Four of these leads join two thyristor chips to the circuit board above them, and carry only trigger currents of tens of milliamps and, in two of them, surges that last microseconds. With the centre of the contact spot on the chip as datum (y along the lead, z up), a moulded plastic beam stands from y 8.1 to 10.5 and supports the board, whose faces are at z 12.5 and 14.1. The board has a 1.2 mm hole at y 9.3. The next lead is 2.2 mm to the side. A power conductor on the chip reaches z 0.8 between y 1.4 and 5.0 and must not be touched. The beam is moulded round the lead before its foot is soldered to the chip, so height errors mustn't load the chip. That makes 400,000 a year.

Current is no issue here; the lead has to be limp, solderable and easy to hold in a mould. Copper ETP strip, 1 × 0.3 mm, is stamped, formed and tinned.

A flat foot 0.9 mm long lies on the chip. The lead then rises to z 2.3 and runs level to the beam, about 1.3 mm above the power conductor. The free arm is about 7 mm long, so its stiffness is roughly 3 × 120,000 × 0.00225 / 7.1³ = 2.3 N/mm. A height error of 0.1 mm therefore presses on the chip with only about 0.2 N.

Inside the beam the strip turns up at y 9.3, which anchors it. It leaves as a pin through the board and stands 0.7 mm proud for soldering. The 1 mm width leaves 1.2 mm to the next lead.

The model, in CadQuery:

```python
"""Gate lead. A flat foot on the chip, a limp arm to the frame's beam, and a pin for the board.

y counts from the centre of the contact spot, but z from the heat sink's face: the spot is at z = 4.73.
"""

import cadquery as cq

PASTE_T = 0.1
PLATE_T = 3
CERAMIC_T = 0.63
FOIL_T = 0.3
CHIP_T = 0.4
LEAD_W, LEAD_T, LEAD_R, LEAD_FOOT, LEAD_TAIL = 1, 0.3, 0.25, 0.9, 0.7
STRIP_Z = 7
BEAM_Y = 9.3
BOARD_T = 1.6
BOARD_Z = 17.2
FRAME_Z = PASTE_T + PLATE_T
CERAMIC_Z = FRAME_Z + FOIL_T
PAD_Z = CERAMIC_Z + CERAMIC_T
CHIP_Z = PAD_Z + FOIL_T
GATE_Z = CHIP_Z + CHIP_T
HEEL_Y = (LEAD_FOOT + LEAD_T) / 2 + LEAD_R
PIN_Z = BOARD_Z + BOARD_T + LEAD_TAIL
HALF_T = LEAD_T / 2
OUTER_R = LEAD_R + LEAD_T

lead = (
    cq.Workplane("YZ")
    # Underside of the foot, up the arm and along to the outside of the pin
    .moveTo(-LEAD_FOOT / 2, GATE_Z)
    .lineTo(HEEL_Y + HALF_T - OUTER_R, GATE_Z)
    .tangentArcPoint((OUTER_R, OUTER_R))
    .lineTo(HEEL_Y + HALF_T, STRIP_Z - HALF_T - LEAD_R)
    .tangentArcPoint((LEAD_R, LEAD_R))
    .lineTo(BEAM_Y + HALF_T - OUTER_R, STRIP_Z - HALF_T)
    .tangentArcPoint((OUTER_R, OUTER_R))
    .lineTo(BEAM_Y + HALF_T, PIN_Z)
    # Back down the other side of the strip
    .lineTo(BEAM_Y - HALF_T, PIN_Z)
    .lineTo(BEAM_Y - HALF_T, STRIP_Z + HALF_T + LEAD_R)
    .tangentArcPoint((-LEAD_R, -LEAD_R))
    .lineTo(HEEL_Y - HALF_T + OUTER_R, STRIP_Z + HALF_T)
    .tangentArcPoint((-OUTER_R, -OUTER_R))
    .lineTo(HEEL_Y - HALF_T, GATE_Z + LEAD_T + LEAD_R)
    .tangentArcPoint((-LEAD_R, -LEAD_R))
    .lineTo(-LEAD_FOOT / 2, GATE_Z + LEAD_T)
    .close()
    .extrude(LEAD_W / 2, both=True)
)

result = lead
```
